Each leg of a farm drone meets the body in one of these parts. In a hard landing the foot tries to splay outward.

Datum: where the leg's axis meets the horizontal mounting face above.
- Leg: aluminium tube, 20 mm outside, leaning 16° with its foot outboard. It ends 5.6 mm short of the datum, measured along its axis.
- Two M4 bolts come down through the face at 15.5 mm fore and aft, reaching 8 mm below it.
- A tapped M4 hole begins 2.5 mm above the face, 17 mm inboard.
- The face ends 5 mm outboard of the bolts.
- Load: 25 N m of splay with 185 N upward.
- The leg must come out for replacement.
- A 3 mm thick hose clip is held by an M3 screw on the outboard side.
- Room: 22 mm fore and aft of the leg, 35 mm inboard.
- 12,000 a year, outdoors.

Splay decides this part. It levers about the face's outboard edge, only 5 mm from the two bolts, so alone they would take 25 / 0.005 / 2 = 2.5 kN each. A heel reaching inboard uses the third thread, 22 mm from that edge, and brings the pull down to about 1.1 kN.

All the lobes run along the leg, so an anodised aluminium extrusion gives the section. A saw cut at 16° makes the top face. The piece is 33.6 mm long on its axis and holds 28 mm of tube.

Two ears outboard, with a 1.6 mm slit, clamp the leg by M3 screws, so the leg can be taken out. The upper screw also carries the hose clip.

The two bolts enter tapped holes. The heel's screw goes up from below, and its head sits in an 8 mm recess that leaves 6 mm of metal under the face.

The part in build123d (millimetres):

```python
"""Leg socket. The origin is on the leg's axis at the socket's lower end, 33.6 mm down that axis from the brief's datum; z runs up the leg, and +y is inboard."""

import math
from build123d import *

ARM_Z = 508  # height of the drone's arm tubes above the ground
M3_FREE = 3.4
M4_FREE = 4.5
LEG_D = 20
SHELL_WALL = 2.2
DECK_T = 1.5
DECK_Z = 20
BEARER_T, LEG_PAD_T = 8, 2.5  # the pad's underside is the mounting face; it stands proud of the body's shell, which the legs therefore do not load
SHOULDER_Z, LEG_SEAT_Z = (-DECK_Z - DECK_T - BEARER_T - t for t in (SHELL_WALL, LEG_PAD_T))
SLIT = 1.6
CAP_D = 30
LEG_LEAN = 16
SOCKET_T, SOCKET_D, SOCKET_BOLT_X, SOCKET_SCREWS, EAR_REACH, EAR_HOLE, EAR_FACE, EAR_SLIT = 446, 26, 15.5, (7, 19), 21, 16, 5.5, 1.2
HEEL_Y, HEEL_T, HEEL_RECESS = 17, 6, 8  # a third screw inboard holds each socket against splay
CUT = Mode.SUBTRACT
ALONG_X = Plane.YZ


def tan(degrees):
    return math.tan(math.radians(degrees))


def cos(degrees):
    return math.cos(math.radians(degrees))


SHOULDER_T = (ARM_Z + LEG_SEAT_Z - CAP_D / 2) / cos(LEG_LEAN)


def rectangle(x0, x1, y0, y1, radius=0):
    with BuildSketch() as sketch, Locations(((x0 + x1) / 2, (y0 + y1) / 2)):
        RectangleRounded(abs(x1 - x0), abs(y1 - y0), radius) if radius else Rectangle(abs(x1 - x0), abs(y1 - y0))
    return sketch.sketch


def pad(sketch, z0, z1, draft=0, on=Plane.XY, mode=Mode.ADD):
    """Extrudes a sketch from z0 to z1 of a plane; draft narrows it toward z1."""
    up = on.z_dir * math.copysign(1, z1 - z0)
    faces = [f if f.normal_at().dot(up) > 0 else -f for f in (on.offset(z0) * sketch).faces()]
    return extrude(faces, abs(z1 - z0), taper=draft, mode=mode)


def block(x0, x1, y0, y1, z0, z1, radius=0, draft=0, on=Plane.XY, mode=Mode.ADD):
    """A block with rounded upright edges; draft narrows it toward z1."""
    (x0, x1), (y0, y1), d = sorted((x0, x1)), sorted((y0, y1)), abs(z1 - z0) * tan(draft)
    if not draft:
        return pad(rectangle(x0, x1, y0, y1, radius), z0, z1, on=on, mode=mode)
    far = rectangle(x0 + d, x1 - d, y0 + d, y1 - d, radius and max(radius - d, 0.2))
    return loft([on.offset(z0) * rectangle(x0, x1, y0, y1, radius), on.offset(z1) * far], ruled=True, mode=mode)


def pegs(spots, d, z0, z1, draft=0, on=Plane.XY, mode=Mode.ADD):
    """Round bosses of diameter d at z0; draft narrows them toward z1."""
    h, up = abs(z1 - z0), on.z_dir * math.copysign(1, z1 - z0)
    with Locations(*[Plane(on.from_local_coords((x, y, z0)), x_dir=on.x_dir, z_dir=up) for x, y in spots]):
        foot = (Align.CENTER, Align.CENTER, Align.MIN)
        return Cone(d / 2, d / 2 - h * tan(draft), h, align=foot, mode=mode) if draft else Cylinder(d / 2, h, align=foot, mode=mode)


def holes(spots, d, z0, z1, draft=0, on=Plane.XY):
    return pegs(spots, d, z0, z1, draft, on, CUT)


def collar_section(*lobes):
    """A ring for a leg, with its ears toward -y."""
    with BuildSketch() as section:
        Circle(SOCKET_D / 2)
        add([rectangle(-EAR_FACE, EAR_FACE, -EAR_REACH, 0, 1.5), *lobes])
        Circle(LEG_D / 2, mode=CUT)
    return section.sketch


def leg_socket_section():
    return collar_section(rectangle(-SOCKET_BOLT_X - 4.5, SOCKET_BOLT_X + 4.5, -5, 8.5, 4), rectangle(-5, 5, 0, HEEL_Y + 5, 3))


def slit_ears(heights):
    block(EAR_SLIT - SLIT / 2, EAR_SLIT + SLIT / 2, -EAR_REACH, 0, -SOCKET_T, SOCKET_T, mode=CUT)
    holes([(-EAR_HOLE, z) for z in heights], M3_FREE, 1, EAR_FACE, on=ALONG_X)
    holes([(-EAR_HOLE, z) for z in heights], 3, -EAR_FACE, 1, on=ALONG_X)


SOCKET_TOP = Plane(Pos(0, 0, SHOULDER_T - SOCKET_T) * Rot(LEG_LEAN, 0, 0))

bolts = [(-SOCKET_BOLT_X, 0), (SOCKET_BOLT_X, 0)]
with BuildPart() as socket:
    pad(leg_socket_section(), 0, SHOULDER_T - SOCKET_T + 10)
    split(bisect_by=SOCKET_TOP, keep=Keep.BOTTOM)
    slit_ears(SOCKET_SCREWS)
    holes(bolts, 4, 0, -10, on=SOCKET_TOP)
    holes(bolts, 3.3, 0, -12, on=SOCKET_TOP)
    holes([(0, HEEL_Y)], M4_FREE, 0, -HEEL_T, on=SOCKET_TOP)
    holes([(0, HEEL_Y)], HEEL_RECESS, -HEEL_T, -SOCKET_T, on=SOCKET_TOP)

result = socket.part
```
